- Closes the magnetic circuit round the short-circuit coil of a breaker pole, from the fixed core back to the moving plunger.
- Datum: the coil's axis, and the core's upper shoulder.
- Core: a 7 mm shoulder with a 4.5 mm spigot, 1.5 mm long, above it.
- Coil: 11.5 mm across, from 0.1 to 15.3 mm below the datum. Its leads, of 1.9 mm wire, leave at both ends, 4.75 mm to the side of the axis. They run backwards and then turn outwards along the pole, 7 mm behind the axis.
- Tube: 7.2 mm outside, holding core and plunger. It is pushed in from below, after the coil is in place.
- Plunger: 5.1 mm, bored to 3.3 mm, from 8.5 to 20.6 mm below the datum. It rises 3 mm.
- Room: a barrier 1.6 mm above the datum; side walls 7.5 mm from the axis; the handle's drum 13.3 mm in front of it.
- Yearly need: 1,200,000.

A U of soft steel strip, with a hole in each leg, takes the flux round the coil in one piece. The legs are 15.4 mm apart, just enough for the coil.

The upper hole is 4.6 mm. The core's spigot enters it, and the 7 mm shoulder lies flat on the leg, so no air gap is added there. The lower hole is 7.3 mm and lets the tube in from below.

The yoke shouldn't saturate before the plunger, whose bored part has π/4 x (5.1² - 3.3²) = 11.9 mm² of steel. The back has 1.5 x 11.5 = 17.3 mm². Beside the lower hole 2 x 2.1 x 1.5 = 6.3 mm² remains, and only about half the flux passes there, as it enters all round the rim.

The legs end in a half circle round the axis. Square corners would stand in the way of the coil's leads.

DC01 is magnetically soft and bends easily. The yoke is blanked, bent and zinc plated.

The model, in build123d:

```python
"""Yoke.

X runs up along the pole and Y forwards. The coil's axis lies at Y = 38.5, Z = 0, and the core's upper shoulder at X = 41.7.
"""

from build123d import *

HEIGHT = 90
MAGNET, YOKE_T, YOKE_W, YOKE_SPAN, YOKE_BACK, YOKE_R = Vector(41.7, 38.5), 1.5, 11.5, 15.4, 8.3, 0.8
YOKE_PATH = [(MAGNET.X + YOKE_T / 2, MAGNET.Y - YOKE_W / 2), (MAGNET.X + YOKE_T / 2, MAGNET.Y + YOKE_BACK),
             (MAGNET.X - YOKE_SPAN - YOKE_T / 2, MAGNET.Y + YOKE_BACK), (MAGNET.X - YOKE_SPAN - YOKE_T / 2, MAGNET.Y - YOKE_W / 2)]
YOKE = (YOKE_PATH, YOKE_T, YOKE_R, YOKE_W)
TUBE_D = 7.2
SPIGOT_D = 4.5
YOKE_HOLES = (SPIGOT_D + 0.1, TUBE_D + 0.1)
UP = (Align.CENTER, Align.CENTER, Align.MIN)


def band(path, thick, inside, play=0):
    """The edge of a strip that is bent along a centre line."""
    with BuildSketch() as edge:
        with BuildLine():
            FilletPolyline(path, radius=inside + thick / 2)
        trace(line_width=thick + 2 * play)
    return edge.sketch


def make_strip(path, thick, inside, width):
    with BuildPart() as strip:
        extrude(band(path, thick, inside), width / 2, both=True)
    return strip.part


with BuildPart() as yoke:
    add(make_strip(*YOKE))
    with BuildSketch(Plane.YZ), Locations((MAGNET.Y, 0)):
        Circle(YOKE_W / 2)
        Rectangle(YOKE_W, YOKE_W, align=(Align.MIN, Align.CENTER))
    extrude(amount=HEIGHT, mode=Mode.INTERSECT)
    for way, diameter in zip((1, -1), YOKE_HOLES):
        with Locations(Plane(MAGNET - (YOKE_SPAN / 2, 0), z_dir=(way, 0, 0))):
            Cylinder(diameter / 2, YOKE_SPAN, align=UP, mode=Mode.SUBTRACT)

result = yoke.part
```
